Two exhaust holes cross the joint between an ejector housing and the cap of a vacuum gripper. Outside the joint there is up to 750 mbar of vacuum; inside, exhaust air near atmospheric pressure. Please design the seal that parts them.

The cap has a groove 4 mm wide and 1.5 deep. Its centre line is a closed oblong: half circles of 11 mm radius about two centres 38 apart, joined by straight lines. The housing's flat end closes the groove, metal to metal. Two screws stand inside the loop. The seal never sees the 6 bar supply. It has to work on sheet that comes up to 0.25 mm thin. We build 200 grippers a year, with one seal in each.

Low pressure and a flat joint allow a plain band cut from NBR sheet, with no moulded ring. The sheet is 2 mm thick in a 1.5 groove, a squeeze of 25 %. Sheet 0.25 thin still gets 0.25 / 1.75 = 14 %.

The band is 2.5 wide and follows the groove's centre line, 62.5 x 24.5 overall. Its section is 2.5 x 2 = 5 mm² in a groove of 4 x 1.5 = 6 mm², so the squeezed rubber has room to spread and the metal faces can close. The vacuum lies outside the loop and draws the band toward the groove's outer wall, which supports it.

The model, in FreeCAD:

```python
"""Ejector gasket. Keeps the exhaust from the vacuum where the housing meets the cap.

Y counts up from the underside of the gripper's body, so the middle of the loop lies at y = 25.
"""

import FreeCAD as App
import Part
from FreeCAD import Vector

GASKET_T = 2  # thickness of the sheet; the seal never sees the supply pressure
GASKET_W = 2.5
EXHAUST_X = 19
EXHAUST_SEAL_R = 11  # the ejector gasket's loop round the exhausts and the screws between them
HOUSING_H = 26
HOUSING_Z = 12
NOZZLE_Z = HOUSING_Z + HOUSING_H / 2


def slot(r):
    x, low, high = EXHAUST_X, NOZZLE_Z - r, NOZZLE_Z + r
    wire = Part.Wire([
        Part.makeLine(Vector(-x, low, 0), Vector(x, low, 0)),
        Part.Arc(Vector(x, low, 0), Vector(x + r, NOZZLE_Z, 0), Vector(x, high, 0)).toShape(),
        Part.makeLine(Vector(x, high, 0), Vector(-x, high, 0)),
        Part.Arc(Vector(-x, high, 0), Vector(-x - r, NOZZLE_Z, 0), Vector(-x, low, 0)).toShape(),
    ])
    return Part.Face(wire).extrude(Vector(0, 0, GASKET_T))


def exhaust_loop(width):
    """A loop round the exhausts and the screws between them."""
    return slot(EXHAUST_SEAL_R + width / 2).cut(slot(EXHAUST_SEAL_R - width / 2))


gasket = exhaust_loop(GASKET_W)

result = gasket
Part.show(result)
```
